- Job: wall behind the rotating brush of an underwater cleaning crawler. It stops silt from flying over the suction hood.
- Datum: front edge and top face of the hood's roof, on the crawler's centreline.
- Roof: flat, from 200 mm left to 174 mm right. Four M5 screws, 10 mm behind the edge, at 75 and 150 mm on both sides.
- Moving neighbour: a rubber skirt whose rear edge rests 4 mm ahead and 63 to 65 mm up. It swings 15° down and 20° up about an axis 72 mm behind and 44 mm up. Stay within 5 mm of it, without contact.
- Also carries two magnesium anodes, 60 x 30 x 15 mm, on its rear, 168 mm left and 110 mm right, each on one M6 screw with metal contact.
- Fresh water, grit, 40 °C. 40 a year.

The skirt's path decides the profile. Its edge moves forward as it sinks and back as it rises, so a plain upright wall would be struck on the upstroke. I make the wall upright for 62 mm and then lean it back by 22° over 52 mm. The gap then stays between about 1.3 and 4.3 mm over the whole swing.

The loads are only splash and grit, so 2 mm stainless 316 is enough. It is laser-cut and folded with a 2.5 mm inside radius; 40 a year justify no press tool. A 20 mm foot turns rearward onto the roof and takes the four screws in 5.5 mm holes.

The anodes sit behind the leaning part, on 6.6 mm holes 37 mm above the fold. The sheet is painted, but their seats stay bare for contact. That alone is not enough: paint under the foot can cut the anodes off from the roof, and so from the aluminium housings on the frame that they protect. So the foot's whole underside is masked before painting too, and the four screws press it bare onto the roof, which is unpainted stainless. The sheet's edges are broken by 0.3 mm all round because hands reach in here.

The part in CadQuery (millimetres):

```python
"""Apron. x runs rearward, y to the right and z up; the brief's datum lies at (-282, 0, 42)."""

import math
import cadquery as cq

CLEAR = {3: 3.4, 4: 4.5, 5: 5.5, 6: 6.6, 8: 9}
THIN_SHEET, THIN_BEND_R = 2, 2.5
EDGE_BREAK = 0.3  # on pieces that are too long for the tumbler
SUCTION_TOP = 42
HOOD_SIDES = (-200, 174)
APRON_X, APRON_KNEE, APRON_LEAN, APRON_SLANT, APRON_SCREWS = -284, 104, 22, 52, [(-272, y) for y in (-150, -75, 75, 150)]
ANODE, APRON_ANODES = (30, 60, 15), (-168, 110)


def polar(r, degrees):
    return r * math.cos(math.radians(degrees)), r * math.sin(math.radians(degrees))


def bends(*corners):
    """Selects the edges across the sheet that run through corners (x, z)."""
    a, b = [cq.selectors.NearestToPointSelector((x, sum(HOOD_SIDES) / 2, z)) for x, z in corners]
    return a + b


def apron_as_cut():
    (left, right), (rise, back) = HOOD_SIDES, polar(APRON_SLANT, APRON_LEAN)
    t = THIN_SHEET
    c, s = polar(1, APRON_LEAN)
    side = [(APRON_X + back, APRON_KNEE + rise), (APRON_X, APRON_KNEE), (APRON_X, SUCTION_TOP), (APRON_X + 20, SUCTION_TOP)]  # the foot's whole underside stays bare metal, as the anodes' seats do
    inside = [
        (APRON_X + back + t * c, APRON_KNEE + rise - t * s),
        (APRON_X + t, APRON_KNEE - t * math.tan(math.radians(APRON_LEAN / 2))),
        (APRON_X + t, SUCTION_TOP + t),
        (APRON_X + 20, SUCTION_TOP + t),
    ]
    return (
        cq.Workplane("XZ", origin=(0, right, 0))
        .polyline(side + inside[::-1])
        .close()
        .extrude(right - left)
        .edges(bends(*inside[1:3]))
        .fillet(THIN_BEND_R)
        .edges(bends(*side[1:3]))
        .fillet(THIN_BEND_R + t)
    )


def is_thickness(edge):
    return abs(edge.Length() - THIN_SHEET) < 1e-4


# the outline of both skins; the short corners across the sheet stay sharp
sheet = (
    apron_as_cut()
    .faces()
    .filter(lambda face: any(is_thickness(edge) for edge in face.Edges()))
    .edges()
    .filter(lambda edge: not is_thickness(edge))
    .chamfer(EDGE_BREAK)
)

# screw holes in the foot
screws = (
    cq.Workplane("XY", origin=(0, 0, SUCTION_TOP - 1))
    .pushPoints(APRON_SCREWS)
    .circle(CLEAR[5] / 2)
    .extrude(THIN_SHEET + 2)
)

# anode holes in the leaning back; local x runs down the slant
c, s = polar(1, APRON_LEAN)
APRON_BACK = cq.Plane(origin=(APRON_X, 0, APRON_KNEE), xDir=(-s, 0, -c), normal=(c, 0, -s))
anodes = (
    cq.Workplane(APRON_BACK)
    .workplane(offset=-1)
    .pushPoints([(ANODE[0] / 2 - APRON_SLANT, y) for y in APRON_ANODES])
    .circle(CLEAR[6] / 2)
    .extrude(THIN_SHEET + 2)
)

result = sheet.cut(screws).cut(anodes)
```
